When a pool robot's pump stops, dirt must not fall back out through the filter's inlet. This flap lies on the filter's floor, opens with the flow and shuts without it.

Taking the middle of the inlet as datum:
- The opening is 26.7 mm wide (x) and 128.7 mm long (y), in a flat floor 3 mm thick.
- Three holes, 3.6 mm across, lie at x −18.4 and y −48, 0 and +48. There is 11 mm of free depth under the floor.
- Screens on both sides limit the flap to x ±21.
- Up to 7.5 m³/h passes. The flap should swing to about 60°.
- It works in chlorinated water up to 35 °C, with sand and leaves, and opens at least once each cycle.
- Fitted by hand without tools, and replaceable. 60,000 a year.

A separate hinge would collect sand, so the flap bends in its own material. I mould it in TPE, 1.5 mm thick, with a strip 3 mm wide thinned to 0.8 mm beside the opening. Stiffness goes with thickness cubed, so the strip is about 6.6 times softer than the rest: its 3 mm yield as much as 20 mm of full thickness. Under an even pressure it takes about two thirds of the bend, and the 28.5 mm of flap beyond it curve gently through the rest.

It measures 36.3 × 134 mm. That covers the opening by about 2 mm at the free edge and 2.6 mm at each end, and keeps clear of the screens.

Three stems fill the 3.6 mm holes. Below the floor each has a barb 4.8 mm across that tapers to a point of 2.7 mm, so a thumb pushes it through and the flow can't pull it back. The barbs are soft enough to strip from the mould, which therefore needs no slides.

The model, in build123d:

```python
"""Intake flap. Lies on z = 0 and bends at its thin strip; three barbed stems button it to the filter's floor. The middle of the inlet is at x = 0, y = 52."""

import math
from build123d import *

DRAFT = 0.6
SLOPE = math.tan(math.radians(DRAFT))
WALL = 3
INTAKE_L = 124
INTAKE_Y = 52
FLAP_T, FLAP_X, FLAP_HINGE, FLAP_STEM, FLAP_STEMS = 1.5, (-20.8, 15.5), -14.5, 3.6, [(-18.4, INTAKE_Y + y) for y in (-48, 0, 48)]
SUB = Mode.SUBTRACT


def oblong(w, h, r=0, u=0, v=0):
    return [(u + a * w / 2, v + b * h / 2, r) for a, b in ((1, -1), (1, 1), (-1, 1), (-1, -1))]


def outline(corners, z=0, grow=0):
    """A closed wire at height z through rounded corners, moved outward by grow."""
    points = [Vector(u, v, z) for u, v, _ in corners]
    hand = math.copysign(1, sum(a.X * b.Y - a.Y * b.X for a, b in zip(points, points[1:] + points[:1])))
    bends = []
    for k, point in enumerate(points):
        come, go = (point - points[k - 1]).normalized(), (points[(k + 1) % len(points)] - point).normalized()
        turn = math.atan2(come.cross(go).Z, come.dot(go))
        point += (come + go).cross(Vector(0, 0, hand)) * (grow / (1 + come.dot(go)))
        r = corners[k][2] and max(corners[k][2] + grow * math.copysign(1, turn * hand), 0.3)
        run = r * math.tan(abs(turn) / 2)
        bends.append((point - come * run, point + (go - come).normalized() * (r / math.cos(turn / 2) - r), point + go * run))
    edges = []
    for (start, middle, end), following in zip(bends, bends[1:] + bends[:1]):
        if (end - start).length > 1e-6:
            edges.append(Edge.make_three_point_arc(start, middle, end))
        if (following[0] - end).length > 1e-6:
            edges.append(Edge.make_line(end, following[0]))
    return Wire(edges)


def prism(corners, z0, z1, grow=0, at=Plane.XY):
    return at * Solid.extrude(Face(outline(corners, z0, grow)), (0, 0, z1 - z0))


def peg(d, z0, z1, spot=(0, 0), slope=SLOPE, at=Plane.XY):
    """A boss or core pin, d across at z0, narrowing toward z1."""
    root, h = Plane((*spot, z0), x_dir=(1, 0, 0), z_dir=(0, 0, z1 - z0)), abs(z1 - z0)
    return at * (Solid.make_cone(d / 2, d / 2 - h * slope, h, root) if slope else Solid.make_cylinder(d / 2, h, root))


def rod(d, z0, z1, spot=(0, 0), at=Plane.XY):
    return peg(d, z0, z1, spot, 0, at)


x0, x1 = FLAP_X
with BuildPart() as flap:
    add(prism(oblong(x1 - x0, INTAKE_L + 10, 2, (x0 + x1) / 2, INTAKE_Y), 0, FLAP_T))
    add(prism(oblong(3, 200, 0, FLAP_HINGE, INTAKE_Y), 0.8, FLAP_T), mode=SUB)
    for spot in FLAP_STEMS:
        add([rod(FLAP_STEM, 0, -WALL, spot), peg(FLAP_STEM + 1.2, -WALL, -WALL - 3.5, spot, 0.3)])

result = flap.part
```
